Fixed to the body of a bevel protractor, this gear is what the fine-adjustment pinion walks round, and its upper face is the track for the friction ring that locks the blade. From the body's 32 mm pad upward, it fits a 7.02 mm pivot and a 2 mm pin 9.5 mm off centre that ends 2.3 mm up; the dry ring, 31.5 mm outside and 26 mm inside, runs at 2.1 mm beneath a turning disc whose pocket is 36.2 mm wide with its ceiling at 2.6 mm, and the pinion (10 teeth, module 0.4, 20°, shift +0.4, 19.4 mm off centre, its lower tooth ends brought to ridges by 90° vees 0.7 mm deep) drops from 2.4 to 0.1 mm and must never butt. Expect 265 N and 0.83 N m through the ring, up to 18 N on a tooth in normal use, grease on the pivot, and 3,000 a year.

The pinion and its 19.4 mm centre distance fix the teeth: 2 x 19.4 / 0.4 - 10 = 87. One pinion turn then moves the blade 41°. A shift of -0.4 balances the pinion's +0.4, and the 35.28 mm tip circle clears the disc's pocket by 0.46 mm.

The pinion arrives from above at any angle. Vees of 90°, 0.65 mm deep, are cut along the gaps, so each tooth ends in a ridge that turns the pinion aside. This needs the pinion's own ridges: a flat-ended tooth could stand on the gear's. The gear's vees stop at 16.0 mm radius, outside the friction ring's 15.75 mm.

A 25.2 mm hub rises 0.2 mm inside the ring to keep the pivot's grease off the dry track. It stays 0.3 mm below the disc.

The bore presses on the pivot, and the pin hole stops rotation: 0.83 N m at 9.5 mm is 87 N if the pin takes it all. The 420 steel is hobbed, hardened for teeth and track, then ground on faces and bore.

The model, in FreeCAD:

```python
"""Gear. Its low hub keeps the journal's grease from the friction ring."""

import FreeCAD as App
import Part
from FreeCAD import Vector
from math import acos, cos, pi, radians, sin, tan

PIN_D = 2
EDGE = 0.3    # usual chamfer
MODULE = 0.4
GEAR_TEETH = 87
SHIFT = 0.4
BACKLASH = 0.03
GEAR_LEAD = 0.65
LEAD_PAST = 0.1
GEAR_FACE, GEAR_T, GEAR_HUB_D, GEAR_PIN = 2.1, 2.3, 25.2, (9.5, 0)
PIVOT_D = 7
Z = Vector(0, 0, 1)


def tip_diameter(teeth, shift):
    return MODULE * (teeth + 2 + 2 * shift)


def root_radius(teeth, shift):
    return tip_diameter(teeth, shift) / 2 - 2.25 * MODULE


def polar(radius, angle):
    return Vector(radius * cos(angle), radius * sin(angle), 0)


def gear_outline(teeth, shift):
    """20 degree involute teeth, the first on +x."""
    pressure = radians(20)
    base, tip = MODULE * teeth / 2 * cos(pressure), tip_diameter(teeth, shift) / 2
    root = root_radius(teeth, shift)
    half = (pi / 2 + 2 * shift * tan(pressure) - BACKLASH / MODULE) / teeth + tan(pressure) - pressure
    flank = [(r, half - tan(acos(base / r)) + acos(base / r))
             for r in (root, (root + tip) / 2, tip)]
    pitch = 2 * pi / teeth
    edges = []
    for n in range(teeth):
        mid = n * pitch
        rising = [polar(r, mid - a) for r, a in flank]
        falling = [polar(r, mid + a) for r, a in reversed(flank)]
        next_heel = polar(root, mid + pitch - flank[0][1])
        edges += [
            Part.Arc(*rising).toShape(),
            Part.Arc(rising[-1], polar(tip, mid), falling[0]).toShape(),
            Part.Arc(*falling).toShape(),
            Part.Arc(falling[-1], polar(root, mid + pitch / 2), next_heel).toShape(),
        ]
    return Part.Face(Part.Wire(edges))


def tooth_leads(teeth, shift, depth):
    """90 degree vees, sunk from z = 0 along the gaps; they leave a ridge on the end of each tooth."""
    bottom, top = Vector(0, 0, -depth), Vector(0, 0, depth)
    left, right = Vector(0, -2 * depth, depth), Vector(0, 2 * depth, depth)
    half = Part.Face(Part.makePolygon([bottom, right, top, bottom]))
    inner_end = half.revolve(Vector(0, 0, 0), Z, 180)
    whole = Part.Face(Part.makePolygon([bottom, right, left, bottom]))
    vee = whole.extrude(Vector(3 * MODULE, 0, 0)).fuse(inner_end).removeSplitter()
    at_root = vee.translated(Vector(root_radius(teeth, shift) - LEAD_PAST, 0, 0))
    return [at_root.rotated(Vector(0, 0, 0), Z, (n + 0.5) * 360 / teeth) for n in range(teeth)]


gear = gear_outline(GEAR_TEETH, -SHIFT).extrude(Z * GEAR_FACE)
gear = gear.cut([lead.translated(Z * GEAR_FACE)
                 for lead in tooth_leads(GEAR_TEETH, -SHIFT, GEAR_LEAD)])
gear = gear.fuse(Part.makeCylinder(GEAR_HUB_D / 2, GEAR_T)).removeSplitter()
gear = gear.cut(Part.makeCylinder(PIVOT_D / 2, GEAR_T + 2, Vector(0, 0, -1)))
gear = gear.cut(Part.makeCone(PIVOT_D / 2 + EDGE, PIVOT_D / 2, EDGE))
gear = gear.cut(Part.makeCylinder(PIN_D / 2, GEAR_T + 2, Vector(*GEAR_PIN, -1)))

result = gear
Part.show(result)
```
